The camera pole on a station robot is steadied by two short struts, one on each side, leaning 14° inward. Please design the strut.

It joins two printed nylon sockets, both with a 28.4 mm bore on the strut's own axis. Measured from the lower socket's floor, the upper socket's floor is at 180 mm. The lower socket is 30 mm deep and the upper one 25 mm. The joints are permanent.

Someone may knock the pole with 50 N, 1 m above the deck. The struts' feet are 164 mm apart, so at worst one strut takes about 315 N along its length, in push or pull. The strut is in plain view, beside other round pipes in a pale colour, and works indoors. We build 6 a year.

The sockets ask for a round strut of 28 mm, with 0.2 mm all round for glue. A stock steel tube does that with one saw cut at each end.

Strength doesn't decide the wall. With 1 mm the section is 85 mm², and 315 N gives 3.7 MPa; at this length and diameter buckling is no concern either. So I take the light 1 mm wall in S235, and the strut weighs about 120 g.

It is cut to 180 mm, floor to floor. Any longer, and it would hold the upper joint off its seat. The two sockets cover 55 mm in all, which leaves 125 mm in view. There are no holes or flats, because the glue in the two sockets carries push and pull alike. Paint gives the pale colour and keeps rust off.

CAD program (CadQuery, mm):

```python
"""Brace."""

import cadquery as cq

PIPE_D = 28
PIPE_WALL = 1
BRACE_L = 180

bore = PIPE_D - 2 * PIPE_WALL
outside = PIPE_D
length = BRACE_L

result = cq.Workplane("XY").circle(outside / 2).circle(bore / 2).extrude(length)
```
